Each track of a 3 tonne crawler runs round a box frame with two long side walls; one shape should serve all four places. x runs forward, z up from the ground, in mm.

- Roof between the walls: top at z = 284, front end at x = 615. Floor: z = 133 to 143. An end plate closes the rear at x = -409.
- Four rollers: 20 mm shaft ends at x = -335, -149, 73 and 295, z = 100, bearing on at least 5.5 of the wall's thickness, held by M12 bolts and 30 mm washers. They must come out without dismantling the frame. Up to 7.4 kN upward on one end.
- The track turns about x = 572, z = 180; its inner face there has a radius of 137. This centre springs back by 30.
- A grease valve behind the wall, z = 215, stands anywhere from x = 329 to 394.
- Slide beams are welded on between x = -255 and 223, above z = 135.
- Mud and stones; 400 a year.

I choose 8 mm S355, laser-cut flat and welded to roof and floor.

Each roller's shaft goes up into a slot that is open at the bottom edge, 20.5 mm wide with a round crown. The crown carries the load, at up to 7400 / (20 x 5.5) = 67 MPa, and the bolts only hold the roller in. A 3 mm lead-in at 45 degrees helps to find the slot. A worn roller drops out downward.

The bottom edge lies at z = 78, so the slots are only 32 mm deep. The nose is cut back in steps, with 20 mm radii, to follow the track round its wheel. At full recoil its tip only just stays inside the track, which is the price of a long guide for that wheel.

A slot of 156 x 40 mm, centred at x = 330, reaches the grease valve wherever it stands. A second one, 104 x 40 mm, lies near the rear. Both keep clear of the beams' welds.

The model, in OpenSCAD:

```openscad
// Frame wall. x runs forward, y up.

$fn = 96;

AXLE_Z = 180;
ROLLER_YS = [-335, -149, 73, 295];
TRACK_IN_R = 135;
FRAME_T = 8;
FRAME_BOTTOM = 78;
FRAME_TOP = 284;
FRAME_REAR = -409;
ROOF_FRONT = 615;
NOSE = [[560, FRAME_BOTTOM], [650, 125], [680, 180], [670, 225]];
NOSE_R = 20;
SPRING_Z = 215;
SLOT_H = 40;
GREASE_SLOT = [330, SPRING_Z, 156];  // middle's place forward, its height, length
REAR_SLOT = [-333, 190, 104];
STUB_D = 20;  // the ends of a roller's shaft go up into slots in the walls, whose crowns carry the load
STUB_PLAY = 0.5;
STUB_LEAD = 3;
ROLLER_D = 110;
ROLLER_Z = AXLE_Z - TRACK_IN_R + ROLLER_D / 2;

module slot(length, width) {
    hull()
        for (side = [-1, 1])
            translate([side * (length - width) / 2, 0])
                circle(d = width);
}

// The nose's corners are round, the roof's and the rear's sharp.
module outline() {
    corners = [[ROOF_FRONT, FRAME_TOP], [FRAME_REAR, FRAME_TOP], [FRAME_REAR, FRAME_BOTTOM]];
    hull() {
        offset(r = NOSE_R) offset(delta = -NOSE_R)
            polygon(concat(NOSE, corners));
        polygon(corners);
    }
}

linear_extrude(FRAME_T)
    difference() {
        outline();
        for (s = [GREASE_SLOT, REAR_SLOT])
            translate([s[0], s[1]])
                slot(s[2], SLOT_H);
        for (y = ROLLER_YS)
            translate([y, FRAME_BOTTOM]) {
                rotate(90)
                    slot(2 * (ROLLER_Z - FRAME_BOTTOM) + STUB_D, STUB_D + STUB_PLAY);
                circle((STUB_D + STUB_PLAY) / 2 + STUB_LEAD, $fn = 4);
            }
    }
```
